On the roof of a toy tank sits a small commander's cupola with a machine gun, which a child turns all round by finger and which must stay where it is left. It rests on a flat round seat 24.6 mm across, with a 5.35 mm hole through 2.8 mm of roof; from below, a curved spring washer that works at 0.7 mm and 5 N, a 9 mm flat washer and a 2.6 × 8 mm tapping screw hold it. Roof fittings around the seat end 0.1 mm below its level, a roll bar stands 24.2 mm from the turning axis, and 100,000 are needed a year.

One ABS moulding makes shell, gun and pivot. A 5 mm peg runs down from the crown and ends 3.5 mm below the seat. That is 0.7 mm past the roof's underside, so the flat washer seats on the peg and the spring washer keeps its working height however hard the screw is driven. The screw cuts into a 2.1 mm pilot.

The round foot is about 22.7 mm across, inside the seat's edge, and the cone rises to 12 mm with walls of about 1.3 mm. The gun housing's front corners reach 13.2 mm from the axis, 0.9 mm past that edge, and pass at least 0.1 mm above the roof fittings. The gun lies 7.3 mm above the seat, clear of the roof fittings, and ends 23 mm from the axis. The muzzle's rim sweeps 23.1 mm, which passes the roll bar with 1.1 mm to spare.

The mould's parting line steps up to the gun's centre line, so the round barrel draws without a slide. Only the muzzle's bore, 2.2 mm across and 2 mm deep, needs a side pin. The housing's front leans back 0.9° as it rises, and the steel that fills the space under the barrel would catch on it by about 0.1 mm when it draws downward. So a plate under the barrel leans 0.6° the other way, and stands 0.2 mm proud of the front at the gun's centre line. There it is 1 mm wider than the barrel on each side, which spares that steel a knife edge; it widens to 8 mm at the foot, so that the steel's flanks close against the mould's upper half at nearly 5°.

CAD program (CadQuery, mm):

```python
"""Cupola."""

import math
import cadquery as cq

WALL = 1.5
TOP_WALL = 1.3  # the tank's roof, without the raised seat
EDGE_R = 0.8
DRAFT = 0.6  # degrees, on walls, ribs and bosses
SLOPE = math.tan(math.radians(DRAFT))
SCREW_L = 8
PILOT_D = 2.1
ROOF_Z = 74
CUPOLA_Z = 75.5
CUPOLA_R, CUPOLA_LIP, CONE_R, CROWN_R, CUPOLA_H = 11.3, 1.6, 10, 5.6, 12
HOUSING_X, HOUSING_HALF, HOUSING_H, HOUSING_R = -12.3, 4.8, 9.7, 1
GUN_Z, GUN_BORE, GUN_BORE_L = 7.3, 2.2, 2
GUN_STEPS = [(-17.5, 2.4), (-21, 1.9), (-23, 2.4)]  # where each step ends, and its radius
PLATE_FOOT, PLATE_TOP = 4, 3.4  # half the width of the plate under the barrel, at the seat and at the gun's centre line
PEG_D = 5
PEG_GAP = 0.7
PEG_END_Z = ROOF_Z - TOP_WALL - PEG_GAP


def post(x, y, d, root, tip, draft=DRAFT):
    """A round boss or core pin, d across at its tip and drafted toward its root."""
    length = abs(tip - root)
    root_r = d / 2 + math.tan(math.radians(draft)) * length
    boss = cq.Solid.makeCone(root_r, d / 2, length, cq.Vector(x, y, root), cq.Vector(0, 0, tip - root))
    return cq.Workplane(obj=boss)


def pilot(x, y, d, mouth, floor):
    """A cored hole for a tapping screw, d across half a screw's length in."""
    return post(x, y, d - 2 * SLOPE * (abs(floor - mouth) - SCREW_L / 2), mouth, floor)


def prism(plane, corners, reach, inset=0.0):
    """An outline of (u, v) or (u, v, radius) corners, set in by inset and drawn out to both sides of a plane."""
    wire = cq.Wire.makePolygon([cq.Vector(c[0], c[1], 0) for c in corners], close=True)
    if inset:
        wire = wire.offset2D(-inset, "intersection")[0]
    outline = cq.Sketch().face(wire)
    for u, v, radius in (c for c in corners if len(c) == 3):
        corner = cq.selectors.NearestToPointSelector((u, v, 0))
        outline = outline.vertices(corner).fillet(radius - inset).reset()
    return cq.Workplane(plane).workplane(offset=-reach).placeSketch(outline).extrude(2 * reach)


def mirrored(half):
    """A section's corners from those of its +y half."""
    return [*half, *[(-c[0], *c[1:]) for c in reversed(half)]]


def cupola_body(inset=0.0):
    """The cupola's cone and the gun housing on its front."""
    foot = -2 * inset
    profile = (
        cq.Sketch()
        .polygon([
            (0, foot),
            (CONE_R + 1 - 1.1 * inset - foot * 0.5, foot),
            (CROWN_R - 0.6 * inset, CUPOLA_H - inset),
            (0, CUPOLA_H - inset),
            (0, foot),
        ])
        .vertices(cq.selectors.NearestToPointSelector((CROWN_R, CUPOLA_H, 0)))
        .fillet(4 - inset)
        .reset()
    )
    cone = cq.Workplane("XZ").placeSketch(profile).revolve(360, (0, 0, 0), (0, 1, 0))

    side = [(HOUSING_X, -3), (CROWN_R, -3), (CROWN_R - 1.5, CUPOLA_H + 0.3, 5), (-5.5, CUPOLA_H + 0.3, 14), (HOUSING_X + 0.2, HOUSING_H)]
    section = mirrored([(HOUSING_HALF + 0.2, foot - inset), (HOUSING_HALF - 0.5, CUPOLA_H + 3)])
    housing = prism("XZ", side, CUPOLA_R, inset).intersect(prism("YZ", section, 2 * CUPOLA_R, inset))
    if not inset:
        housing = (
            housing.edges()
            .filter(lambda e: abs(e.Center().y) > 1 and e.Center().z > 1 and e.Center().x > HOUSING_X + 1)
            .fillet(HOUSING_R)
        )
    return cone.union(housing)


peg_end = PEG_END_Z - CUPOLA_Z
cupola = post(0, 0, 2 * CUPOLA_R + 0.1, 0, CUPOLA_LIP).faces(">Z").edges().fillet(EDGE_R)
cupola = cupola.union(cupola_body())

plate = [(HOUSING_X, 0), (HOUSING_X + 1, 0), (HOUSING_X + 1, GUN_Z), (HOUSING_X - SLOPE * GUN_Z, GUN_Z)]  # the steel under the barrel draws downward
cupola = cupola.union(
    prism("XZ", plate, CUPOLA_R).intersect(
        prism("YZ", mirrored([(PLATE_FOOT, 0), (PLATE_TOP, GUN_Z)]), 2 * CUPOLA_R)
    )
)

start = HOUSING_X + 1
for end, radius in GUN_STEPS:
    cupola = cupola.union(cq.Workplane("YZ", origin=(end, 0, GUN_Z)).circle(radius).extrude(start - end))
    start = end
cupola = cupola.cut(
    cq.Workplane("YZ", origin=(GUN_STEPS[-1][0], 0, GUN_Z)).circle(GUN_BORE / 2).extrude(GUN_BORE_L)
)

cupola = cupola.cut(cupola_body(WALL - 0.2))
cupola = cupola.union(post(0, 0, PEG_D, CUPOLA_H - 1, peg_end))
cupola = cupola.cut(pilot(0, 0, PILOT_D, peg_end, CUPOLA_H - WALL))

result = cupola
```
